A solenoid valve lets warm nitrogen into a stainless vacuum drum, and it needs something to screw into. Quantity: 20 a year, one per machine.

The drum is 203.2 outside with a 4.8 wall, and has a radial hole of 25.2. The valve has an M10 x 1 thread 10 long, and above it a 24 hexagon with an FKM seal under it. Its seat must lie 111 from the drum's axis. The drum holds high vacuum at other times, and is reached from inside for welding before its ends go on. The valve weighs 260 g and puts no other load on the joint.

The drum's wall is too thin for the thread and its curve gives no flat for the seal, so a plain turned plug in 304L supplies both. It is 25 across, a 0.2 fit in the hole, and 16 long.

With the seat at 111, the outer end stands 9.4 proud of the drum, so the valve's hexagon turns clear of the curve. The inner end lies at 95 from the axis. The drum's bore is at 96.8 on the boss's centre line and 96.0 at its edge, so at least 1 mm stands out all round for a weld on the vacuum side, which leaves no crevice there.

The M10 x 1 thread goes right through. It takes the valve's 10 mm with 6 to spare, and there is no blind end to trap gas.

The part in CadQuery (millimetres):

```python
"""Purge boss."""

import cadquery as cq

PURGE_BOSS_D = 25
PURGE_BOSS_L = 16


def make_purge_boss():
    """Nitrogen comes in here to warm the cryopump that hangs on the drum, and leaves by that pump's relief valve.
    z = 0 is the solenoid valve's seat; the drum's axis lies 111 from it, toward -z."""
    return (
        cq.Workplane("XY")
        .circle(PURGE_BOSS_D / 2)
        .circle(10 / 2)  # M10 x 1
        .extrude(-PURGE_BOSS_L)
    )


result = make_purge_boss()
```
